Copper bars at 0.4 kV run level across a transformer bay. A part hung under the roof must carry them, so that the bushings take no load. Heights are above the floor; depths run from the bars' gate-side face toward the switchroom.

- Bars: 100 high, 16 thick, centred at 1830, 1955 and 2080. One bay has all three, the other the upper two; one part suits both. They slide in from the gate side.
- Weight: 4.5 m x 14.3 kg/m = 64 kg, 630 N.
- Fault: neighbours repel with 1.14 x 2e-7 x 84,000² / 0.125 = 12.9 kN/m; the 1.14 is for bars 100 high that stand edge to edge, 25 apart. They run 1.54 m from a held bend; 0.83 m along, this part takes 12.9 x 1.54² / (2 x 0.83) = 18.4 kN.
- Earthed steel bearer: a leg 3 thick, top at 2614, from depth -7 to 71.5, where its web rises. Its upper leg is 54 higher. Both fall 7° along the bars; 2614 is at this part's higher side.
- -45 to +40 °C; 80 a year.

The hanger joins live bars to earthed steel, so it has to insulate as well as carry. Glass-polyester sheet of 15 mm does both, and the whole outline is routed flat in one set-up.

At the top, a hook 40 mm high fits between the bearer's legs and rests on the lower one. That leg lies over the bars, so the load hangs almost straight below its support.

Three slots, open toward the gate, take the bars as they slide in. They are 100.2 mm high, which leaves a bar almost no way to gather speed in a fault. Behind each bar 6 mm stay free, so its square corners clear the 6 mm radii at the slot's root.

The teeth between the slots are the weakest place. In the root's radii, where a tooth is 26.4 high, 18,400 N acts 11 mm out: 18,400 x 11 / (15 x 26.4² / 6) = 116 MPa, to be proved by a short-circuit test.

CAD program (CadQuery, mm):

```python
"""Link hanger. Hooked on a bearer under the roof, it carries the long link bars and ties them together, so that the bushings take no load. z = 0 is the floor; y runs from the transformer's middle toward the switchroom, and the bars' gate-side face lies at y = 327."""

import math
import cadquery as cq

HALF_W = 1350
BASE_Z = 120
BEAM_H = 160
FLOOR = BASE_Z + BEAM_H
EAVE_Z, SLOPE = 2760, 7
RAFTER_H = 60
TOP_RAIL_T = 4
BAR_W = 100
LV_Y = 197
FLEX_REACH = 130
MAIN_T = 16  # all bars in air are 100 x 16, and carry 1.44 A/mm2; the long ones are tapped M16
LINK_PITCH = 125
LINK_Z = [1705 + k * LINK_PITCH for k in range(4)]
SUPPORT_T = 15
SPACER_PLAY = 0.2
LINK_HANGER_X, LINK_BEARER_Y, HANGER_W, BEARER_LEG, BEARER_T = -235, 360, 70, 40, 3  # LINK_BEARER_Y: from the transformer's middle


def roof_z(x):
    """The height of the roof's underside."""
    return EAVE_Z + (HALF_W - x) * math.tan(math.radians(SLOPE))


bars, web, slant = LV_Y + FLEX_REACH, LINK_BEARER_Y + BEARER_LEG - BEARER_T / 2, math.cos(math.radians(SLOPE))
seat = roof_z(LINK_HANGER_X - SUPPORT_T / 2) - (TOP_RAIL_T + RAFTER_H - BEARER_T) / slant - FLOOR
throat, mouth, back = LINK_BEARER_Y - BEARER_LEG - 8, bars - 15, bars + MAIN_T + HANGER_W
foot, shoulder = LINK_Z[1] - BAR_W, LINK_Z[3] + BAR_W

notches = (
    cq.Workplane("YZ")
    .pushPoints([(bars, z) for z in LINK_Z[1:]])
    .rect(2 * (MAIN_T + 6), BAR_W + SPACER_PLAY)
    .extrude(SUPPORT_T, both=True)
)

hanger = (
    cq.Workplane("YZ")
    .polyline([(mouth, foot), (back, foot), (back, seat - 14), (throat, seat - 14), (throat, seat), (web, seat), (web, seat + 40),
               (throat - HANGER_W, seat + 40), (throat - HANGER_W, shoulder + 200), (mouth, shoulder)])
    .close()
    .extrude(SUPPORT_T / 2, both=True)
    .cut(notches)
    .edges("|X")
    .fillet(6)
)

result = hanger
```
